Needed: the tail of a toy mouse that cats chase, bite and carry.
- It leaves the rump 38.8 mm above the floor, at a hole 5.4 mm across through a flat-backed pad 3.2 mm thick.
- The hole runs level to the rear, while the skin there faces about 30° upward. It's round in the skin's plane, so square to its own run it's an oval, 5.4 mm wide and 4.7 mm high.
- Behind the pad, a flat clip 1.4 mm thick with a 4 mm bore will be slid on from the side to hold the tail.
- It's fitted by hand from outside.
- Pull: 50 N to the rear. It must not turn in its hole.
- It may reach 90 mm behind the hole, and must stay at least 10 mm off the floor so as not to drag.
- It must bend freely, with no wire or hard core. Saliva and chewing are normal.
- Quantity: 100,000 a year.

Chewing, free bending and a 50 N pull call for a tough elastomer, so the tail is injection moulded in TPU of 90 Shore A, parted along its plane of symmetry.

The root is 5.5 mm across, 0.1 mm tight in its hole. It follows the hole's 30° slant while the tail starts square to the skin. Square to the hole's run it's thus an oval, 5.5 by 4.8 mm, which can't turn in the hole's own oval. Behind the pad, a 4 mm neck takes the clip: 50 N over 12.6 mm² is 4 MPa. Next comes a 6 mm head that tapers to 4 mm, so it can be squeezed through the hole from outside and then can't pull back past the clip.

Outside, the tail tapers from 6 to 4 mm along about 83 mm and ends in a rounded tip. It curves down but stays 15 mm off the floor, and reaches 78 mm behind the hole.

The part in CadQuery (millimetres):

```python
"""Tail. The origin is where it leaves the skin, with z square out of the skin and y up it.
The figures for the skin and the tail's path count from the floor under the rear axle, with y to the rear and z up."""

import math
import cadquery as cq

NOSE_Y, RUMP_Y, HALF_WIDTH = -66, 30, 32.2
EGG = (0.08, 0.06, 0.26)  # how the plan narrows toward the nose and fills out at the rump
CROWN_Y, CROWN_Z = -12, 59
BROW, FLANK, RUMP = (2.5, 0.14), (2.1, 0.08), (1.9, 0.07)  # fullness and lean of the back's three profiles
SEAM_Z, SEAM_SLOPE = 15.6, 0.04  # the seam starts under the nose ...
SEAM_RISE, SEAM_MID, SEAM_RUN = 13, -24.5, 18  # ... and climbs in an S ahead of the wheel
TAIL_AT, TAIL_D, TAIL_TIP_D = (180, 0.25), 6, 4
TAIL_PATH = [(36.5, 41), (53, 34.8), (67, 28), (81.5, 22.7), (96, 19), (104, 17.4)]  # y, z
TAIL_PAD, TAIL_ROOT_D, TAIL_NECK_D, TAIL_HEAD = 3.2, 5.5, 4, (6, 3)  # for a pull of 50 N
KEEPER_THICK = 1.4
BEHIND = cq.Vector(0, 1, 0)
UP = cq.Vector(0, 0, 1)


def seam(y):
    return SEAM_Z + SEAM_SLOPE * (y - NOSE_Y) + SEAM_RISE * (1 + math.tanh((y - SEAM_MID) / SEAM_RUN)) / 2


def waist(y):
    """The straight line under the seam's S, on which the back's sections stand."""
    return seam(NOSE_Y) + (seam(RUMP_Y) - seam(NOSE_Y)) * (y - NOSE_Y) / (RUMP_Y - NOSE_Y)


def back_point(turn, angle):
    """The back, at a turn round from the nose and an angle up from the waist, both in degrees."""
    rise = math.sin(math.radians(angle))
    brow, flank, rump = (math.sqrt(1 - max(rise, 0) ** fullness) * (1 - lean * rise) for fullness, lean in (BROW, FLANK, RUMP))
    front, rear = CROWN_Y + (NOSE_Y - CROWN_Y) * brow, CROWN_Y + (RUMP_Y - CROWN_Y) * rump
    along = -math.cos(math.radians(turn))
    egg = 1 + sum(share * (along * math.cos(math.radians(max(angle, 0)))) ** power for power, share in enumerate(EGG, 1))
    y = (front + rear + (rear - front) * along) / 2
    return cq.Vector(HALF_WIDTH * flank * egg * math.sin(math.radians(turn)), y, waist(y) + (CROWN_Z - waist(y)) * rise)


def outward(surface, turn, level):
    here = surface(turn, level)
    return (surface(turn + 0.01, level) - surface(turn - 0.01, level)).cross(surface(turn, level + 0.001) - here).normalized()


def on_back(place):
    """The plane that touches the back at a place: z points out, y up the skin."""
    turn, angle = place[0], math.degrees(math.asin(place[1]))
    out = outward(back_point, turn, angle)
    return cq.Plane(back_point(turn, angle), UP.cross(out), out)


def slant(plane, way):
    """A direction in the coordinates of a plane on the skin, scaled to rise by 1."""
    local = plane.toLocalCoords(plane.origin + way)
    return local * (1 / local.z)


TAIL_WAY = slant(on_back(TAIL_AT), BEHIND)


def ring(d, z):
    """A circle level with the skin, centred on the slanted way through it at height z."""
    return cq.Workplane("XY", origin=(TAIL_WAY * z).toTuple()).circle(d / 2).val()


def tail_line():
    """The tail's centre line, in the coordinates of its seat."""
    seat = on_back(TAIL_AT)
    points = [cq.Vector(0, 0, 0), *(seat.toLocalCoords(cq.Vector(0, y, z)) for y, z in TAIL_PATH)]
    return cq.Edge.makeSpline(points, tangents=[UP, (points[-1] - points[-2]).normalized()])


TAIL_NECK = TAIL_WAY * (-TAIL_PAD - KEEPER_THICK / 2)


def tail_root():
    """Tight in its hole and grooved for the clip. The head squeezes through the hole on its lead-in"""
    groove, (head, high) = -TAIL_PAD - KEEPER_THICK - 0.05, TAIL_HEAD
    pad = cq.Solid.extrudeLinear(ring(TAIL_ROOT_D, -TAIL_PAD), [], TAIL_WAY * TAIL_PAD)
    neck = cq.Workplane("XY", origin=(0, TAIL_NECK.y, groove)).circle(TAIL_NECK_D / 2).extrude(-TAIL_PAD - groove)
    lead_in = cq.Solid.makeLoft(
        [ring(d, z) for d, z in ((head, groove), (head, groove - high / 2), (TAIL_NECK_D, groove - high))], True
    )
    return cq.Workplane(obj=pad).union(neck).union(cq.Workplane(obj=lead_in))


def tail_tip():
    return cq.Workplane("XY").circle(TAIL_TIP_D / 2).extrude(2).faces(">Z").edges().fillet(1.5)


line = tail_line()


def across(t):
    """The plane square to the tail's centre line, at a share t of its length."""
    return cq.Plane(line.positionAt(t), cq.Vector(1, 0, 0), line.tangentAt(t))


sections = [
    cq.Workplane(across(k / 24)).circle((TAIL_TIP_D + (TAIL_D - TAIL_TIP_D) * (1 - k / 24) ** 1.6) / 2).val()
    for k in range(25)
]
tail = cq.Workplane(obj=cq.Solid.makeLoft(sections))
tail = tail.union(cq.Workplane(obj=tail_tip().val().moved(across(1).location)))
tail = tail.union(tail_root())

result = tail
```
